Each push button on a toy's handset needs a bottom that closes it and plugs it down. Datum: the handset deck's top face, under the button's centre.

The deck is 12 mm thick, with 6 mm holes at y = ±6. They are straight for the middle 4.4 mm and widen to 6.08 mm at the deck's faces. The button's case stands on it, open below, 19.4 × 32.4 mm inside. On its long walls, at y = ±11, it has barbs 5 mm wide that stand in by 0.5 mm and end at z = 1.05. Ribs at its short ends stop your piece at z = 1.4.

You support a circuit board, 18.4 × 30.6 mm, with its underside at z = 8.7. A connector and its lead hang below the board's middle, and the key's lugs reach 7.3 mm to each side there. The key works at 1.6 N. The piece snaps in by hand and isn't opened again. 60,000 a year.

Pressing the key pushes the board down, so the board needs support close to its edges, with the middle left open. Two rails along the long sides rise from a 1.3 mm plate to z = 8.7. They stand 15.6 mm apart, which clears the key's lugs by 0.5 mm each side and leaves a channel for connector and lead.

The plate is 19.2 × 32.2 mm, 0.1 mm clear all round. Four wedge-shaped catches beside the rails ride over the case's barbs and sit above them with 0.25 mm to spare, so they click in despite scatter. The plate is notched under each catch. Steel reaches through the notches to form the catches' undersides, so the tool needs no slides.

Two hollow studs plug into the deck, 12 mm apart and 4.6 mm long. Their 1.1 mm wall is 85% of the plate's, more than the 60% or so that avoids sink marks, so faint rings may show on the plate above them. They lie inside the closed button, out of sight. ABS has the spring the catches need.

The model, in build123d:

```python
"""Button base. It snaps in behind the barbs, and its rails hold the board up against the top of the case."""

import math
from functools import cache
from build123d import *

DRAFT = 0.6  # on all deep walls of the mouldings
TAPER = math.tan(math.radians(DRAFT))
GRIP = 0.09
CREST_W, RELIEF = 1, 0.02  # beside its two crests a stud is clear of the hole, which is only pressed oval: 10 to 20 N pull it out
PITCH = 12
BIG = 6
LAND = 2.2
HOLLOW_STUD_L, HOLLOW_STUD_BORE = 4.6, 3.8
BUTTON = (22, 35, 11)
BUTTON_WALL = 1.3
BARB_Y = 11
BARB = 0.5
BARB_L = 5
BUTTON_BOARD = (18.4, 30.6, 1)
BUTTON_BOARD_Z = BUTTON[2] - BUTTON_WALL - BUTTON_BOARD[2]
TURNED = Rot(180, 0, 0)


def level(z):
    return Plane.XY.offset(z)


def extrude_drafted(amount, angle=DRAFT, both=False, mode=Mode.ADD, outline=None):
    """Extrudes the pending sketch along z so that it narrows by the draft angle; a negative angle widens it."""
    prisms = []
    for prism in extrude(outline, amount=amount, dir=(0, 0, 1), mode=Mode.PRIVATE).solids():
        start = prism.faces().sort_by(Axis.Z)[0 if amount > 0 else -1].center()
        parting = Plane(start, z_dir=(0, 0, amount))
        prism = prism.draft(prism.faces().filter_by(Plane.XY, reverse=True), parting, angle)
        prisms += [prism, prism.mirror(parting)] if both else [prism]
    add(prisms, mode=mode)


def revolve_section(*points, mode=Mode.ADD):
    """Turns a section of (radius, z) points about the z axis."""
    with BuildSketch(Plane.XZ) as section:
        Polygon(*points, align=None)
    revolve(section.sketch, Axis.Z, mode=mode)


def row(count, step=PITCH):
    """Places of evenly spaced holes, about zero."""
    return [(k - (count - 1) / 2) * step for k in range(count)]


def relieve(hole, length, crests=2):
    """Cuts a stud back under the size of its hole, but for narrow crests; the first lies toward +x."""
    with BuildSketch(level(-0.4)) as section:
        Circle(hole / 2 - RELIEF)
        with PolarLocations(0, crests // 2, angular_range=180):
            Rectangle(2 * hole, CREST_W)
    extrude_drafted(length + 1, mode=Mode.INTERSECT, outline=section.sketch)


def plug_side(hole, length):
    """Section of a plug from its root to its chamfered tip: it follows the taper of the hole, and its last part is straight."""
    r, tip = (hole + GRIP) / 2, length - 0.4
    straight = max(0, tip - LAND)
    return (0, -0.4), (r + (straight + 0.4) * TAPER, -0.4), (r, straight), (r, tip), (r - 0.3, length)


@cache
def hollow_stud():
    bore = HOLLOW_STUD_BORE / 2
    with BuildPart() as part:
        revolve_section(*plug_side(BIG, HOLLOW_STUD_L), (bore + 0.05, HOLLOW_STUD_L), (bore, 0), (0, 0))
        relieve(BIG, HOLLOW_STUD_L)
    return part.part


width, length = (v - 2 * BUTTON_WALL - 0.2 for v in BUTTON[:2])
rail = width / 2 - BARB - 0.1
with BuildPart() as part:
    with BuildSketch():
        RectangleRounded(width, length, 0.6)
        with GridLocations(width, 2 * BARB_Y, 2, 2):
            Rectangle(2 * BARB + 0.2, BARB_L + 0.6, mode=Mode.SUBTRACT)
    extrude(amount=BUTTON_WALL)
    with BuildSketch(level(BUTTON_WALL)):
        with GridLocations(2 * rail - 1.2, 0, 2, 1):
            Rectangle(1.2, length - 3)
    extrude_drafted(BUTTON_BOARD_Z - BUTTON_WALL)
    with BuildSketch(Plane.XZ.offset(BARB_Y), Plane.XZ.offset(-BARB_Y)):
        Polygon((rail - 0.5, BUTTON_WALL), (width / 2, BUTTON_WALL), (width / 2, BUTTON_WALL + 0.8), (rail - 0.5, BUTTON_WALL + 2.4), align=None)
        mirror(about=Plane.YZ)
    extrude(amount=BARB_L / 2, both=True)
    with Locations(*[Pos(0, y) * TURNED for y in row(2)]):
        add(hollow_stud())

result = part.part
```
